This part turns a robot's forearm about the elbow. Measure from the point where the elbow axis (y, outward) crosses the forearm's own axis (z, up). The elbow gear's flange meets it at y 6, with a 12 mm pilot and four M4 threads on a 24 mm circle, and gives up to 20 N m. At y −23 it takes a 10 mm journal, 3 mm deep, with an M3 screw and a 2 mm clocking pin 3.35 mm off centre. The forearm's housing, 62 mm across, joins at z −53 with four M2.5 threads on a 57 mm circle. A 16 mm motor rises out of that housing at y 15, up to z −34, and slides 1 mm either way. A thin sensor lead must pass at x −22 in one arm and x 22 in the other. Two are made a year.

Gear, journal and housing must stay square to each other, so I mill lid and lug as one piece of 7075.

The lid is a 62 mm disc, 5 mm thick, slotted for the motor. The lug stands beside the motor and fills the 29 mm between flange and journal, with a 17 mm radius round the elbow axis.

Below the axis the lug is hollowed from the gear's side. That leaves two flanks 5 mm thick and a 2 mm back. At 20 N m the flanks, 29 mm apart between centres, carry 690 N each over 145 mm², about 5 MPa.

The gear's screws enter from the journal's side. Their heads are sunk 20 mm, so short screws grip 9 mm of metal. By friction they hold 20 / 0.012 = 1.7 kN between them.

Lead holes of 6 mm on both sides let one part serve either arm.

The part in CadQuery (millimetres):

```python
"""Elbow block."""

import cadquery as cq

LEAD_IN = 0.4
BELT_SET = 1  # each motor, or its bridge, slides this far either way in slots, and is screwed down with its belt taut
CLOCK_PRESS = 1.95
CLOCK_LONG = 8
CLOCK_OUT = 3
FOREARM_D = 62
FOREARM_TOP = -53
FOREARM_CIRCLE = 57
FOREARM_LID = 5
LEAD_X = 22
LEAD_HOLE = 6

OUTPUT = 6  # y of the face on the elbow gear's flange
JOURNAL = -23  # y of the face that takes the trunnion
SOCKET = 3
PIN = 3.35  # from the axis to the pin that clocks it
MOTOR_D = 16
MOTOR_CENTRES = 15.14  # the nearest distance at which a belt of whole teeth is taut


def turned(profile):
    """The solid of a half section (radius, y) about y."""
    return cq.Workplane("XY").polyline(profile).close().revolve(360, (0, 0, 0), (0, 1, 0))


ELBOW_LUG, ELBOW_SUNK = OUTPUT - JOURNAL, 20

lid = FOREARM_TOP + FOREARM_LID
lid_plane = cq.Workplane("XY", origin=(0, 0, lid))

block = cq.Workplane("XY", origin=(0, 0, FOREARM_TOP)).circle(FOREARM_D / 2).extrude(FOREARM_LID)
lug = (
    cq.Workplane("XZ", origin=(0, OUTPUT, 0))
    .moveTo(-17, lid)
    .lineTo(17, lid)
    .lineTo(17, 0)
    .threePointArc((0, 17), (-17, 0))
    .close()
    .extrude(ELBOW_LUG)
)
opening = (
    cq.Workplane("XY")
    .box(24, ELBOW_LUG - 2, -16 - (lid + 5))
    .edges("|Y")
    .fillet(10.5)
    .translate((0, (OUTPUT + JOURNAL + 2) / 2, (lid + 5 - 16) / 2))
)
block = block.union(lug).cut(opening)

# Pilot and screw holes in the wall that the gear's flange drives
pilot = turned([(0, OUTPUT), (6 + LEAD_IN, OUTPUT), (6, OUTPUT - LEAD_IN), (6, OUTPUT - 12), (0, OUTPUT - 12)])
block = (
    block.cut(pilot)
    .copyWorkplane(cq.Workplane("XZ", origin=(0, JOURNAL, 0)))
    .polarArray(12, 45, 360, 4)
    .cboreHole(4.5, 8, ELBOW_SUNK, ELBOW_LUG)
)

# Socket, thread, and the seat of the pin that clocks the home disc
floor = JOURNAL + SOCKET
socket = turned([
    (0, JOURNAL),
    (5 + LEAD_IN, JOURNAL),
    (5, JOURNAL + LEAD_IN),
    (5, floor),
    (1.5, floor),
    (1.5, floor + 7),
    (1.25, floor + 7),
    (1.25, floor + 8.5),
    (0, floor + 9.25),
])
r, depth = CLOCK_PRESS / 2, CLOCK_LONG - CLOCK_OUT + 1
pin_seat = turned([(0, floor), (r, floor), (r, floor + depth), (0, floor + depth + 0.6 * r)]).translate((0, 0, PIN))
block = block.cut(socket).cut(pin_seat)

# The opening in which a motor's can slides as its belt is set
block = (
    block.copyWorkplane(lid_plane)
    .pushPoints([(0, MOTOR_CENTRES)])
    .slot2D(MOTOR_D + 1 + 2 * BELT_SET, MOTOR_D + 1, 90)
    .cutBlind(-FOREARM_LID)
)
block = (
    block.copyWorkplane(lid_plane)
    .pushPoints([(-LEAD_X, 0), (LEAD_X, 0)])
    .hole(LEAD_HOLE, FOREARM_LID)  # for the probe's lead, in either arm
)
block = (
    block.copyWorkplane(lid_plane)
    .polarArray(FOREARM_CIRCLE / 2, 45, 360, 4)
    .hole(2.9, FOREARM_LID)
)

result = block
```
